An indoor robot's base needs a cover round its front and both sides.

Origin: on the floor under the robot's middle; y points to the rear, x to its left.

- Outside, it continues the body above: 450 x 720 mm in plan, corners R35.
- Laser scanners look out between 225 and 265 mm height; keep that free. Leave at least 40 mm to the floor.
- Tabs with M4 threads stand at y = ±200, 60 mm high, their outer faces at x = ±223.
- A plate 445.4 x 715.4 mm, corners R32.7, lies inside, from 221 to 225 mm height.
- A separate rear cover starts at y = 310.2.
- An ultrasonic sensor for an 18 mm hole looks out diagonally at the front left corner, 193 mm high.
- A 36 mm high contact strip is bonded round the front and both its corners, back to y = -230, centred 60 mm high; its lead enters at the front middle. Rubber strips of the same height continue it along the sides, with 12 mm holes for the screws' heads.
- Behind the front middle stands a tab 200 mm wide, up to 80 mm height, its outer face at y = -358; it backs the contact strip and has a 6 mm hole for the lead.
- It must come off forward after four screws. Hands touch it.
- 20 a year.

Twenty large, shallow covers a year call for sheet metal. I cut one strip of 2 mm 5052-H32 by laser and roll its two corners to R35. It wraps the front and both sides and ends at y = 309.8, which leaves a 0.4 mm seam to the rear cover.

The wall runs from 44 to 225 mm height, up to the edge of the scanners' view. It has no inward flanges, so nothing can catch on tabs or plate when the skirt slides forward. That plate's edge, 0.3 mm away all round, steadies the top, and four M4 screws through 4.5 mm holes hold the bottom against the tabs. With the front tab behind it, the wall is also a firm, smooth backing for the contact strip, with a 6 mm hole for its lead.

The sensor's 18 mm hole lies in a rolled corner, so it is drilled after rolling and stays true to the sensor's axis. The cut edges are broken 0.3 mm on both faces for the hands, then the skirt is powder coated.

CAD program (CadQuery, mm):

```python
"""Skirt."""

import math
import cadquery as cq

WIDTH, LENGTH, CORNER = 450, 720, 35
SIDE, END = WIDTH / 2, LENGTH / 2
SLOT_LOW = 225
SKIN = 2
EDGE_BREAK = 0.3  # the chamfer on cut edges that a hand meets
SEAM, SEAM_Y = 0.4, 310  # the skirt's rear comes off with its bumper, and the rest slides off forward
BUMPER_Z = 42
BUMPER_HEIGHT = 36
EDGE_Z = BUMPER_Z + BUMPER_HEIGHT / 2
SONAR_D = 18
CORNER_SONAR_Z = 193
FLOOR_Z = 44
SIDE_TAB_Y = 200
CLEAR = {2: 2.4, 3: 3.4, 4: 4.5, 5: 5.5, 6: 6.6, 8: 9}


def block(inside=0):
    """The body's plan before the seam, drawn so far inside the body's outer face."""
    return (
        cq.Workplane("XY", origin=(0, inside - END, FLOOR_Z))
        .box(
            WIDTH - 2 * inside,
            SEAM_Y - SEAM / 2 + END - inside,
            SLOT_LOW - FLOOR_Z,
            centered=(True, False, False),
        )
        .edges("|Z and <Y")
        .fillet(CORNER - inside)
    )


def is_outer(edge):
    """Whether an edge lies on the outer side of the sheet."""
    box = edge.BoundingBox()
    reach = SKIN / 2
    return box.xmax > SIDE - reach or box.xmin < reach - SIDE or box.ymin < reach - END


def break_edges(sheet, outer):
    """Chamfers the cut edges all round one side of the formed sheet; round holes, which are filled, stay as cut."""
    return (
        sheet.faces("<Z or >Z or >Y")
        .edges()
        .filter(lambda e: e.Length() > 2 * SKIN and is_outer(e) == outer)
        .chamfer(EDGE_BREAK)
    )


DIAGONAL = math.sqrt(0.5)
CORNER_SONAR = cq.Plane(
    origin=(SIDE - CORNER * (1 - DIAGONAL), -(END - CORNER * (1 - DIAGONAL)), CORNER_SONAR_Z),
    xDir=(1, 1, 0),
    normal=(1, -1, 0),
)

dressed = True

skirt = block().cut(block(SKIN))
if dressed:
    skirt = break_edges(skirt, True)
    skirt = break_edges(skirt, False)

screws = (
    cq.Workplane("YZ", origin=(0, 0, EDGE_Z))
    .pushPoints([(-SIDE_TAB_Y, 0), (SIDE_TAB_Y, 0)])
    .circle(CLEAR[4] / 2)
    .extrude(WIDTH, both=True)
)
sonar = cq.Workplane(CORNER_SONAR).circle(SONAR_D / 2).extrude(3 * SKIN, both=True)
lead = cq.Workplane("XZ", origin=(0, 0, EDGE_Z)).circle(6 / 2).extrude(LENGTH)  # for the safety edge's lead

result = skirt.cut(screws).cut(sonar).cut(lead)
```
